Four uprights carry the shelves, covers and head of a patrol robot, about 25 kg in all; with shocks that is some 200 N each. An upright stands on a foot plate 10 mm thick and ends under a 6 mm top plate 835 mm higher, each with one central M8 clearance hole. Shelf flanges lie against its inner side, with M4 nuts at 154, 252, 442 and 612 mm above the foot. On its outer side, 30 mm further out, a flat plate is held by M5 screws at 392 and 772 mm and must lie flush. Cover screws, M5, arrive from the front or rear at 303, 580 and 822 mm, and the covers' heights vary by a millimetre or two. It stays dry. The robots need 120 uprights a year.

Strength is no issue at 200 N; the many fixings are. A square tube would need a fixed thread for each of the five M5 screws, and the covers' heights vary. A 30 x 30 mm T-slot profile in 6063 takes slot nuts at any height on every side, and it exactly fills the space between shelf and side plate.

The core is tapped M8, 22 mm deep, at both ends, so one screw through each plate holds it.

The shelves must not depend on sliding nuts, because their heights should come out the same each time. Four 4.5 mm holes are drilled right across at the flange heights. The M4 screws go in from outside, and their 7 mm heads sink into the slot, which is 8.2 mm wide and 9 mm deep. Nothing stands proud under the side plate.

Sawing to 835 mm, drilling and tapping are all the work.

The model, in CadQuery:

```python
"""Post."""

import cadquery as cq

CLEAR = {3: 3.4, 4: 4.5, 5: 5.5, 6: 6.6, 8: 9}  # clearance holes, ISO 273
COVER_WALL = 3
TORSO_Z0 = 493
TUBE = 30
FLOOR_Z, FLOOR_T, UPRIGHT_L = 61, 2, 120
FLOOR_TOP = FLOOR_Z + FLOOR_T
LOW_Z = FLOOR_TOP + TUBE / 2
HIGH_Z = LOW_Z + TUBE + UPRIGHT_L
CHASSIS_TOP = HIGH_Z + TUBE / 2
FOOT_T = 10
POST = 30
POST_Z0 = CHASSIS_TOP + FOOT_T
POST_Z1 = 1088
POST_TAP = 22
SLOT_W, SLOT_LIP, SLOT_DEEP, SLOT_ROOM, POST_CORE = 8.2, 2.2, 9, 16.5, 6.8
DECK_Z = TORSO_Z0 - COVER_WALL
SHELF_ZS = (680, 850)
FLANGE_SCREW = 15
CABLE_Z = 392
SHELF_TOPS = (CABLE_Z, DECK_Z, *SHELF_ZS)
POST_HOLES = [z + FLANGE_SCREW - POST_Z0 for z in SHELF_TOPS]  # these set each shelf's height


def post_outline():
    """The profile's outer line: four T-slots between chamfered corners."""
    face, lip, floor = POST / 2, POST / 2 - SLOT_LIP, POST / 2 - SLOT_DEEP
    half = [(floor, floor - 1.4), (SLOT_ROOM / 2 + 1.4, SLOT_ROOM / 2), (lip, SLOT_ROOM / 2), (lip, SLOT_W / 2), (face, SLOT_W / 2), (face, face - 1)]
    side = [(x, -y) for x, y in half[::-1]] + half
    return [p for turn in (lambda x, y: (x, y), lambda x, y: (-y, x), lambda x, y: (-x, -y), lambda x, y: (y, -x)) for p in (turn(*q) for q in side)]


length = POST_Z1 - POST_Z0
post = (
    cq.Workplane("XY")
    .polyline(post_outline())
    .close()
    .circle(POST_CORE / 2)
    .extrude(length)
    .faces("<Z")
    .workplane()
    .hole(8, POST_TAP)
    .faces(">Z")
    .workplane()
    .hole(8, POST_TAP)
)
shelf_holes = (
    cq.Workplane("YZ")
    .pushPoints([(0, z) for z in POST_HOLES])
    .circle(CLEAR[4] / 2)
    .extrude(POST, both=True)
)

result = post.cut(shelf_holes)
```
